Each finger of a robot hand is to be pinned together and tested on the bench, then fitted as a unit. This part is what the finger stands on. Datum is the knuckle's axis: y out of the palm, z toward the fingertip.

- Finger: 12 mm wide, swings 80 degrees on a 2 mm pin at (0, 0). A link turns on a second 2 mm pin at y = 4.6, z = -3.9.
- A rack slides below the knuckle at y = -12 and pushes with up to 100 N.
- Actuator: 12 mm wide, underside at y = -12, from z = -57 to -17, with M2 threads at z = -24 and -50.
- Palm frame: a groove 12.2 mm wide with its floor at y = -13.5. From z = -19 to -4 that floor is open to both sides. M2 screws come up through it to the actuator.
- The next finger's middle is about 20 mm away.
- 480 a year.

Groove floor and actuator leave 1.5 mm between them, so the rear of the part is a tongue that thick and 12 mm wide. The actuator's own two screws pass through it and clamp it in the groove, which also sets the finger's direction. No extra screw is needed in the hand. On the bench nothing yet holds the actuator on the tongue, and its 100 N would push it off to the rear, so the finger is screwed to a test block with the frame's groove and holes, and taken off it again for fitting.

At the knuckle the part widens to 16 mm, which leaves about 4 mm to the next finger. A 12.4 mm slot makes it a fork with two cheeks of 1.8 mm, and the finger runs between them with 0.2 mm on each side. At 100 N the knuckle pin presses on the cheeks with 100 / (2 × 2 × 1.8) = 14 MPa. The slot's floor continues the tongue, so the rack slides on it and its thrust stays inside the part.

Milled from 6061 on both sides, it keeps the pin holes parallel, as they are drilled and reamed to 2.03 mm straight through both cheeks. Anodising hardens the rack's track.

The part in CadQuery (millimetres):

```python
"""Finger base. About its knuckle: a fork for the two pins, with a tongue that the actuator's screws clamp into the frame's groove"""

import math
import cadquery as cq

CLEAR = {2: 2.4, 2.5: 2.9, 3: 3.4, 4: 4.5, 5: 5.5, 6: 6.6, 8: 9, 10: 11}
BONDED = 0.03  # a hole is reamed so much over for retaining compound
PALM_FLOOR = -12
FINGER_W = 12
PIN = 2
BASE_W, BASE_SLOT, BASE_BACK, BASE_NOSE = 16, FINGER_W + 0.4, -13.5, 4  # each digit stands on a base of its own
CURL, LINK_R = 80, 6
LINK_ROOT = (LINK_R * math.cos(math.radians(CURL / 2)), -LINK_R * math.sin(math.radians(CURL / 2)))
PUSHER_NOSE, PUSHER_L, PUSHER_SCREWS = -17, 40, (-24, -50)  # from the knuckle
BASE_HEEL, CHEEK_Z = PUSHER_NOSE - PUSHER_L + 1, -14

# Side profile, with its corners rounded
piece = (
    cq.Workplane("YZ", origin=(-BASE_W / 2, 0, 0))
    .polyline([
        (BASE_BACK, BASE_HEEL),
        (PALM_FLOOR, BASE_HEEL),
        (PALM_FLOOR, CHEEK_Z),
        (7.5, -7),
        (7.5, BASE_NOSE),
        (BASE_BACK, BASE_NOSE),
    ])
    .close()
    .extrude(BASE_W)
)
for y, z, radius in [(PALM_FLOOR, CHEEK_Z, 3.2), (7.5, -7, 3), (7.5, BASE_NOSE, 6), (BASE_BACK, BASE_NOSE, 6)]:
    piece = piece.edges(cq.selectors.NearestToPointSelector((0, y, z))).fillet(radius)

# Slot between the cheeks
piece = piece.cut(
    cq.Workplane("XY", origin=(0, PALM_FLOOR, BASE_HEEL))
    .box(BASE_SLOT, 10 - PALM_FLOOR, BASE_NOSE - BASE_HEEL, centered=(True, False, False))
)

# Sides of the tongue
for side in (-1, 1):
    piece = piece.cut(
        cq.Workplane("XY", origin=(side * (FINGER_W + BASE_W) / 2, BASE_BACK, BASE_HEEL))
        .box(BASE_W, PALM_FLOOR - BASE_BACK, CHEEK_Z - 4 - BASE_HEEL, centered=(True, False, False))
    )

# Pin holes
piece = piece.cut(
    cq.Workplane("YZ", origin=(-BASE_W / 2, 0, 0))
    .pushPoints([(0, 0), LINK_ROOT])
    .circle((PIN + BONDED) / 2)
    .extrude(BASE_W)
)

# Actuator screw holes
piece = piece.cut(
    cq.Workplane("XZ", origin=(0, PALM_FLOOR, 0))
    .pushPoints([(0, z) for z in PUSHER_SCREWS])
    .circle(CLEAR[2] / 2)
    .extrude(PALM_FLOOR - BASE_BACK)
)

result = piece
```
